A small red lamp inside a resin-filled switch must be seen from above, and this part brings its light out. It sits in a recess 8 × 7 mm and 0.9 mm deep in the top of a black plastic case, with a 3.2 mm square hole through the 0.9 mm floor; the lamp's upper edge lies 2.55 mm below that floor and its middle 3.3 mm to one side, in translucent resin. A steel shield covers the case but leaves an 8 × 17.5 mm window over the recess, no resin may escape through the hole during potting, and 6,000 are needed a year.

The lamp is not straight below the hole, so the guide collects the glow of the resin round it instead of a direct beam. Clear polycarbonate, injection moulded, does this in one small piece.

The foot is 3 mm square and 2.6 mm long, which brings its end level with the lamp's upper edge. It has 0.1 mm of play on each side in the hole and tapers by 1°, so it leaves the mould and enters the case easily.

The head is 5 mm square and 1 mm thick. It covers the hole on all sides and gives a ledge to glue, which seals the case before the resin is poured. It stands 0.1 mm above the case and rises into the shield's window. The top has a square dimple, 2.6 mm wide and 0.25 deep. The mould parts under the head and the gate is at the head's edge, clear of the light's way.

The model, in build123d:

```python
"""Light guide. z = 0 is the underside of its head. Its foot stands in the milky resin, which glows round the lamp."""

from build123d import *

LENS_W, LENS_T, LENS_DIMPLE_W = 5, 1, 2.6
GUIDE_W, GUIDE_L = 3, 2.6

with BuildPart() as guide:
    Box(LENS_W, LENS_W, LENS_T, align=(Align.CENTER, Align.CENTER, Align.MIN))
    with BuildSketch():
        Rectangle(GUIDE_W, GUIDE_W)
    extrude(amount=-GUIDE_L, taper=1)
    with BuildSketch(Plane.XY.offset(LENS_T)):
        Rectangle(LENS_DIMPLE_W, LENS_DIMPLE_W)
    extrude(amount=-LENS_T / 4, mode=Mode.SUBTRACT)

result = guide.part
```
